Tools on a harvesting robot's wrist get changed, and this part is the face they mount to. It also closes the wrist and carries a circuit board inside.

Angles are from the camera side, radii from the wrist's axis.
- Wrist housing: nylon, 70 mm across, with M3 threads on radius 28 at 30, 150, 210 and 330°.
- Tool: flat foot 6 mm thick, M4 x 12 screws on radius 28 at 60, 120, 240 and 300°, and a centring spigot 19.6 mm across, 2.5 mm long.
- The tool's lead passes through the middle, in a 12 mm hole in the tool.
- Board: 44 mm across, three M3 screws on radius 18 at 60, 180 and 300°, from inside.
- Load: 2 kg at the face, plus a 0.5 kg tool that reaches 202 mm.
- Spray from outside. 10 a year.

The tool's threads are used again and again, so they are cut in metal: 6061-T6, turned to 70 mm to end flush with the wrist. At 6 mm thick it gives the M4 screws 1.5 diameters of thread, exactly what an M4 x 12 has left after the tool's foot.

A recess 20 mm across and 3 mm deep centres the spigot with 0.2 mm a side and 0.5 mm of depth to spare, so the tool seats on the flat face. Behind it a 14 mm bore lets the lead through with room round the tool's own hole.

The four M3 screws to the housing share the tool's radius, 30° away. They are countersunk 0.2 mm below the face, so a tool never rides on their heads. The board's three M3 holes are tapped through from inside. Powder coat covers the rest; fits and threads are masked.

Fitted dry, the flange doesn't keep spray off the board: water gets in at its joint to the housing and past the four countersunk screws, and the bore is open to the tool's hole and to the joint under the tool's foot. So it is fitted with silicone sealant on the housing's rim and under the heads of the four countersunk screws, of the neutral alkoxy-cure kind, which doesn't corrode the board's copper, as the oxime kind can. A closed-cell sponge washer 20 x 14 x 1 mm lies in the recess, where the spigot squeezes it to 0.5 mm. Removable threadlocker seals the tool's and the board's screws, whose holes go right through.

The tool's designer is asked for a 10 mm plug of the same silicone round the lead, 25 mm up the tool's hole, which leaves room for the slack that plugging in takes. Each change of tool needs a new washer and fresh threadlocker, and is made away from spray, as the bore is open meanwhile.

CAD program (FreeCAD, mm):

```python
"""Tool flange. x points to the camera side, and z out along the wrist's axis: the face on the housing is at z = 56, the tool's at 62."""

import math
import FreeCAD as App
import Part
from FreeCAD import Vector

CLEARANCE = {2: 2.4, 2.5: 2.9, 3: 3.4, 4: 4.5, 5: 5.5, 6: 6.6, 8: 9}
SUNK_HEAD = 2.24  # ISO 10642, times the thread
Z = Vector(0, 0, 1)
SKIN = 35
FLANGE_Z = 62
FLANGE_T = 6
FLANGE_SCREW_R = 28
FLANGE_BORE = 14
WRIST_BOARD_SCREW_R = 18


def polar(r, angle, z=0):
    return Vector(r * math.cos(math.radians(angle)), r * math.sin(math.radians(angle)), z)


def ring_of(count, phase=0):
    return [phase + k * 360 / count for k in range(count)]


def clear(at, along, size, depth, sunk):
    """A screw's clearance hole; sunk: how far a countersunk head lies under the face."""
    r = CLEARANCE[size] / 2
    head_r = SUNK_HEAD * size / 2 + sunk
    sink = head_r - r
    head = Part.makeCone(head_r + 0.2, r, sink + 0.2, at - along * 0.2, along)
    shank = Part.makeCylinder(r, depth + 0.7 - sink, at + along * sink, along)
    return head.fuse(shank)


def tapped(at, along, size, length):
    return Part.makeCylinder(size / 2, length + 0.9, at - along * 0.2, along)


def broken(points):
    """A turned outline (r, z) in which a third number chamfers that corner."""
    out = []
    for before, p, after in zip(points[-1:] + points[:-1], points, points[1:] + points[:1]):
        if len(p) == 2:
            out.append(p)
        else:
            out += [tuple(a + (b - a) * p[2] / math.dist(p[:2], q[:2]) for a, b in zip(p[:2], q[:2])) for q in (before, after)]
    return out


def turned(points):
    """The solid that a turned outline is revolved to."""
    corners = [Vector(r, 0, z) for r, z in broken(points)]
    return Part.Face(Part.makePolygon(corners + corners[:1])).revolve(Vector(0, 0, 0), Z, 360)


FLANGE_SEAT = FLANGE_Z - FLANGE_T


def flange_screws():
    return [clear(polar(FLANGE_SCREW_R, t, FLANGE_Z), -Z, 3, FLANGE_T, sunk=0.2) for t in (30, 150, 210, 330)]


def tool_screws():
    return [tapped(polar(FLANGE_SCREW_R, t, FLANGE_Z), -Z, 4, FLANGE_T) for t in (60, 120, 240, 300)]


def wrist_board_holes():
    return [tapped(polar(WRIST_BOARD_SCREW_R, t, FLANGE_SEAT), Z, 3, FLANGE_T) for t in ring_of(3, 60)]


def tool_flange_outline():
    """The recess is 0.5 deeper than the tool's spigot is long: a sponge washer lies there, and seals the bore."""
    return [(FLANGE_BORE / 2, FLANGE_SEAT, 0.5), (SKIN, FLANGE_SEAT, 0.3), (SKIN, FLANGE_Z, 0.5), (10, FLANGE_Z, 0.5), (10, FLANGE_Z - 3), (FLANGE_BORE / 2, FLANGE_Z - 3)]


def tool_flange_holes():
    return flange_screws() + wrist_board_holes() + tool_screws()


part = turned(tool_flange_outline())
for hole in tool_flange_holes():
    part = part.cut(hole)

result = part
Part.show(result)
```
